Each elevon of a foam RC aircraft must swing 26 degrees both ways on the wing's top edge, all along its length and with no play. The two foam edges stand 1 mm apart and are level on top; from the control horn as datum they run 103 mm one way and 129 mm the other. The horn's tab, 6 x 1.4 mm, rises through the elevon from 4.5 to 10.5 mm behind the hinge line, and a plate 11 mm along the chord and 8 mm wide is pressed down over it from 2 mm behind the line. Swinging it should cost the small servo less than 0.006 N m. The yearly need is 40,000, for left and right.

A continuous strip has no play and spreads the load along the weak foam, where separate pin hinges would load it at points. PET film stands repeated bending, and a steel-rule die cuts it flat and cheaply.

Thickness follows from the bend. At 0.05 mm over a 1 mm gap, 26 degrees (0.454 rad) strains the surface by 0.05 × 0.454 / 2 = 1.1%. The moment is about 4,000 MPa × 222 × 0.05³ / 12 × 0.454 = 4 N mm, inside the 6 allowed.

The film is 16 mm wide, which leaves 7.5 mm to glue on each side, and 222 mm long, so it stops short of both foam ends. A notch 3 mm wide, open to the rear, lets the horn's tab pass. The 8 mm plate laps the film by 2.5 mm on both sides of the notch and holds it down there. Corners are rounded to 0.5 mm so that no tear starts in them.

The part in CadQuery (millimetres):

```python
"""Hinge film."""

import cadquery as cq

PLAY = 0.25  # between the notch's front end and the horn's tab
FILM_W, FILM_T, FILM_ENDS = 16, 0.05, (-99, 123)  # a film on primed foam is the hinge, since the moulds fill no web under 3
FILM_SLOT = 3
HORN_TAB = (4.5, 10.5)

notch = (
    cq.Workplane("XY")
    .box(FILM_W, FILM_SLOT, FILM_T, centered=(False, True, False))
    .translate((HORN_TAB[0] - PLAY, 0, 0))
)

film = (
    cq.Workplane("XY")
    .center(0, sum(FILM_ENDS) / 2)
    .rect(FILM_W, FILM_ENDS[1] - FILM_ENDS[0])
    .extrude(FILM_T)
    .cut(notch)
    .edges("|Z")
    .fillet(0.5)
)

result = film
```
